Design the piece that guides and seals the rod of an air cylinder, and can be drawn out forward over the rod for new seals. The datum is the end block's front face; z runs inward.

- Rod: 25.36 mm, hard chromed, 300 mm/s, with up to 222 N of side load here.
- End block: a recess 41.275 mm across and 9.525 mm deep, then a 31.75 mm passage. An air port opens into the passage from z = 16.4 mm and must stay clear.
- A retainer plate 9.525 mm thick, with a 38.1 mm bore, covers the recess. It must bear on the block, not on this piece.
- Standard pilot in front of the plate: 38.05 mm across, 12.7 mm long.
- Bought seals: rod cup 25.4 × 31.75 × 4.8 mm, wiper 34.9 mm outside, O-ring of 1.78 mm cord.
- Air to 17.2 bar; 1,000 a year.

The rod rubs on this piece, so it is bearing metal throughout: phosphor bronze, turned from cored bar. Nose, flange, bore and grooves come from one chucking, so they run true to each other.

The order along the bore is wiper, rod cup, then bearing land. Placing the land inboard keeps dirt off it. It is 22.6 mm long, so 222 N gives 222 / (25.4 × 22.6) = 0.39 MPa.

The flange is 41.205 mm across and floats 0.07 mm in its recess to line up with the rod. It is 0.15 mm shorter than the recess, so the plate clamps on the block. The O-ring sits midway along the recess.

The tail stops at 15.9 mm, 0.5 mm short of the port. The wall is thinnest outside the wiper's groove, at 1.6 mm.

The part in CadQuery (millimetres):

```python
"""Gland. A cartridge that carries wiper, rod cup and the rod's bearing land.

Here z = 0 is the front of the nose; the end block's front face lies at z = NOSE_L, 22.225 mm.
"""

import cadquery as cq

IN = 25.4
EDGE = 0.4  # edge break
LEAD_IN = 0.5
GLAND_SEAT_D, GLAND_SEAT_L = 1.625 * IN, 3 / 8 * IN
ROD_PASSAGE_D = 1.25 * IN
RETAINER_L = 3 / 8 * IN
RING_DEPTH, RING_WIDTH = 1.35, 2.4  # 24% squeeze, 77% fill
CUP_GROOVE_L = 5.5
NOSE_D, NOSE_SHOWN = 1.498 * IN, 0.5 * IN  # NFPA pilot
NOSE_L = NOSE_SHOWN + RETAINER_L
NOSE_CHAMFER = 0.8
GLAND_L = 1.5 * IN
FLANGE_D = GLAND_SEAT_D - 0.07  # floats, to line up with the rod
TAIL_D = ROD_PASSAGE_D - 0.3
FLANGE_L = GLAND_SEAT_L - 0.15  # end play, so that the retainer bears on the head alone
GLAND_RING_Z = NOSE_L + GLAND_SEAT_L / 2
GLAND_GROOVE_D = GLAND_SEAT_D - 2 * RING_DEPTH
GLAND_BORE = 1 * IN
MOUTH_D, MOUTH_L = 1.135 * IN, 1.6
WIPER_D, WIPER_L = 1.375 * IN, 5.5
ROD_CUP_D, ROD_CUP_Z = 1.25 * IN, 9.5


def ring(inner_d, outer_d, z, length):
    return cq.Workplane("XY", origin=(0, 0, z)).circle(outer_d / 2).circle(inner_d / 2).extrude(length)


def round_edges(*circles):
    """A filter for the circles given as (diameter, height z)."""
    return lambda e: e.geomType() == "CIRCLE" and any(
        abs(e.radius() - d / 2) < 1e-3 and abs(e.Center().z - z) < 1e-3 for d, z in circles
    )


flange_end = NOSE_L + FLANGE_L
gland = (
    cq.Workplane("XZ")
    .polyline([
        (GLAND_BORE / 2, 0), (NOSE_D / 2, 0), (NOSE_D / 2, NOSE_L), (FLANGE_D / 2, NOSE_L), (FLANGE_D / 2, flange_end),
        (TAIL_D / 2, flange_end), (TAIL_D / 2, GLAND_L), (GLAND_BORE / 2, GLAND_L),
    ])
    .close()
    .revolve(360, (0, 0, 0), (0, 1, 0))
    .cut(ring(GLAND_GROOVE_D, FLANGE_D, GLAND_RING_Z - RING_WIDTH / 2, RING_WIDTH))
    .cut(cq.Workplane("XY").circle(MOUTH_D / 2).extrude(MOUTH_L))
    .cut(ring(GLAND_BORE, WIPER_D, MOUTH_L, WIPER_L))
    .cut(ring(GLAND_BORE, ROD_CUP_D, ROD_CUP_Z, CUP_GROOVE_L))
)
gland = gland.edges().filter(round_edges((NOSE_D, 0))).chamfer(NOSE_CHAMFER)
gland = gland.edges().filter(round_edges((MOUTH_D, 0))).chamfer(EDGE)
gland = (
    gland.edges()
    .filter(round_edges((FLANGE_D, flange_end), (TAIL_D, GLAND_L), (GLAND_BORE, GLAND_L)))
    .chamfer(LEAD_IN)
)

result = gland
```
